- Closes the end of a robot arm's joint over its drive board, and comes off for service. People work beside the arm and will bump into it.
- Datum: the housing's end face, 116 mm across outside.
- Housing: four M3 threads, 7.5 mm deep, on a 104 mm circle at 45°.
- Sealing ring between housing and cap: 110 to 116 mm across, 4.3 mm high when free. It seals when squeezed to 3.5 mm and must not be crushed further. It has an ear with a 5.4 mm hole round each screw.
- Wires under the cap bow up to about 15 mm above the datum.
- Dust and coolant mist, IP54, 0 to 40 °C.
- Three per arm, 6,000 a year.

A bump from a person calls for a tough shell without sharp edges, and 6,000 a year pays for a mould, so the cap is injection moulded in PC-ABS.

It stands 18 mm above the housing with a 2.5 mm top. That leaves 15.5 mm inside, just enough for the wires' bow. The side has 1.5° of draft, and the outer edge is bevelled and rounded by 2 mm.

The ring must be squeezed by a set amount. Four posts therefore reach 3.5 mm below the rim and land on the housing. They are 5.6 mm thick at their ends, so the ring's 5.4 mm holes grip them and seal there too. The posts must not be crushed themselves: each lands on 16 mm² of plastic, which yields at about 55 MPa. The 1.2 N m usual for M3 would press with 2 kN, or 124 MPa, so the screws are tightened to 0.2 N m only, which gives about 330 N and 21 MPa.

The screws are M3x12, sunk in wells. Their heads seat 5.5 mm above the housing, so 6.5 mm of thread engages in the 7.5 mm available.

CAD program (CadQuery, mm):

```python
"""Large cap. The datum, the housing's end face, lies at z = 138, and the cap rises from it toward +z."""

import math
import cadquery as cq

CLEAR = {2: 2.4, 2.5: 2.9, 3: 3.4, 4: 4.5, 6: 6.6, 8: 9}
HEAD = {2: 3.8, 2.5: 4.5, 3: 5.5, 4: 7, 6: 10}
DRAFT = math.tan(math.radians(1.5))
RING_HEIGHT = 3.5
CAP_ROUND, CAP_SCREWS, CAP_START = 2, 4, 45
CAP_SEAT = 5.5


class Size:
    """One size of joint. z runs along its axis from the seam to the cap, +x is its side port."""

    def __init__(s, d, front, back, cap, cap_bevel, cap_circle, cap_m, cap_wall):
        s.d, s.cap, s.cap_bevel = d, cap, cap_bevel
        s.cap_circle, s.cap_m, s.cap_wall = cap_circle, cap_m, cap_wall
        s.end = front + back
        s.top = s.end + cap


LARGE = Size(d=116, front=72, back=66, cap=18, cap_bevel=(5, 3.5), cap_circle=104, cap_m=3, cap_wall=2.5)


def turned(profile):
    """The solid of revolution about z of a profile of (diameter, z)."""
    points = [(d / 2, z) for d, z in profile]
    return cq.Workplane("XZ").polyline(points).close().revolve(360, (0, 0, 0), (0, 1, 0))


def at_cap_screws(s, z, piece):
    return (
        cq.Workplane("XY", origin=(0, 0, z))
        .polarArray(s.cap_circle / 2, CAP_START, 360, CAP_SCREWS)
        .eachpoint(lambda place: piece.val().moved(place))
    )


def cap_room(s):
    """The hollow under a cap, round its four screw wells"""
    rim, (across, down), inside = s.end + RING_HEIGHT, s.cap_bevel, s.d - 2 * s.cap_wall
    lean = 2 * DRAFT * (s.top - down - rim)
    room = turned([
        (0, rim),
        (inside, rim),
        (inside - lean, s.top - down - s.cap_wall / 2),
        (s.d - 2 * across - s.cap_wall / 2, s.top - s.cap_wall),
        (0, s.top - s.cap_wall),
    ]).edges("%CIRCLE and (not <Z)").fillet(CAP_ROUND / 2)
    around = HEAD[s.cap_m] + 3.2
    column = turned([(0, 0), (around, 0), (around + 2 * DRAFT * s.cap, s.cap), (0, s.cap)])
    return room.cut(at_cap_screws(s, rim, column))


def cap_wells(s):
    well = HEAD[s.cap_m] + 0.4
    hole = turned([
        (0, 0),
        (CLEAR[s.cap_m] - 0.1, 0),
        (CLEAR[s.cap_m] + 0.1, CAP_SEAT),
        (well, CAP_SEAT),
        (well + 0.5, s.cap),
        (0, s.cap),
    ])
    return at_cap_screws(s, s.end, hole)


s = LARGE

rim, (across, down) = s.end + RING_HEIGHT, s.cap_bevel
lid = turned([
    (0, rim),
    (s.d, rim),
    (s.d - 2 * DRAFT * (s.top - down - rim), s.top - down),
    (s.d - 2 * across, s.top),
    (0, s.top),
]).edges("%CIRCLE and (not <Z)").fillet(CAP_ROUND)

# posts that limit the ring's squeeze
post = turned([(0, 0), (CLEAR[s.cap_m] + 2.2, 0), (CLEAR[s.cap_m] + 2.4, RING_HEIGHT), (0, RING_HEIGHT)])

result = lid.cut(cap_room(s)).union(at_cap_screws(s, s.end, post)).cut(cap_wells(s))
```
